A cargo box has two doors that meet in the middle. Design the leaf, 60 a year, left and right together.

Datum: the axis of the door's upright post and the top of the box floor. The post has a flat with M4 threads 29, 143 and 257 mm up. The box's middle is 201 mm from the axis, and its side wall 21 mm the other way. The ceiling is 287 mm up. The post's lower bush has a flange, 15 mm across, that stands 1 mm above the floor, and near the post the heads of the door motor's screws hang 1.65 mm under the ceiling. A lock keeper bolts to the leaf's back with two M4 threads, 109 and 129 mm from the axis, 266.5 mm up. A reed switch above the ceiling looks for a magnet, 10 mm across and 3 thick, 181 mm from the axis and 276 mm up. Foam is glued round the back and must be pressed evenly.

The drive slips at 2.5 N m. Rain, white paint.

A flat plate is enough. When the drive slips, the free edge presses with 2.5 / 0.199 = 12.6 N, and 3.04 mm sheet stays flat enough under that to squeeze the foam evenly.

The thickness also suits the magnet: 3 mm thick, it is glued into a 10.1 mm hole and lies flush. Aluminium does not shield it from the reed switch, as steel would.

The leaf is 213 × 283 mm. It stops 2 mm short of the box's middle, 1.3 above the floor and 2.5 under the ceiling, so it swings free even if the post sits slightly off. Near the post the gaps are smaller: 0.3 mm over the bush's flange and 0.85 under the motor's screw heads. The leaf is therefore held up in its 4.5 mm screw holes, which give 0.25 mm, while the screws are tightened. Past the post it ends 7 mm from the side wall.

All holes go straight through and nothing is bent, so the same piece turned round is the other door. It is laser-cut from 5052, its edges are broken for the hands that reach past them, and it is painted with the magnet's hole plugged: a coat of 0.05 mm on the hole's wall would take up all the magnet's play.

The part in build123d (millimetres):

```python
"""Door leaf.

X runs from the box's middle, with the post's axis at 201; Z runs up from 33 below the top of the box floor; Y = 0 is the middle of the sheet.
"""

from functools import cache
from build123d import *

SHEET = 3.04
BAR = 19.05  # height of the lock keeper
CLEAR = {3: 3.4, 4: 4.5, 5: 5.5, 6: 6.6, 10: 11}
DOOR_X = 201
LEAF_X = (2, 215)
LEAF_Z = (34.3, 317.5)
LEAF_SCREWS_Z = (62, 176, 290)
LOCK_AT = (82, -21)
KEEPER_TOP = 309
KEEPER_SCREWS = 20
MAGNET_HOLE = 10.1
MAGNET_AT = (20, 309)
SIDES = (1, -1)
X = Vector(1, 0, 0)


def outline(*corners):
    """A polygon; a corner's third number is its radius."""
    points = [c[:2] for c in corners]
    area = sum(a[0] * b[1] - a[1] * b[0] for a, b in zip(points, points[1:] + points[:1]))
    with BuildSketch() as flat:
        Polygon(*(points if area > 0 else points[::-1]), align=None)
        for x, y, r in (c for c in corners if len(c) == 3):
            fillet(flat.vertices().sort_by_distance((x, y, 0))[0], r)
    return flat.sketch


def pair(at, pitch, along=X):
    """Two screws about a middle."""
    return [Vector(at) + along * (s * pitch / 2) for s in SIDES]


@cache
def make_door_leaf():
    with BuildPart() as leaf:
        with BuildSketch(Plane.XZ):
            add(outline((LEAF_X[0], LEAF_Z[0], 2), (LEAF_X[1], LEAF_Z[0], 4), (LEAF_X[1], LEAF_Z[1], 4), (LEAF_X[0], LEAF_Z[1], 2)))
            with Locations(*[(DOOR_X, z) for z in LEAF_SCREWS_Z], *pair((LOCK_AT[0], KEEPER_TOP - BAR / 2), KEEPER_SCREWS)):
                Circle(CLEAR[4] / 2, mode=Mode.SUBTRACT)
            with Locations(MAGNET_AT):
                Circle(MAGNET_HOLE / 2, mode=Mode.SUBTRACT)
        extrude(amount=SHEET / 2, both=True)
    return leaf.part


result = make_door_leaf()
```
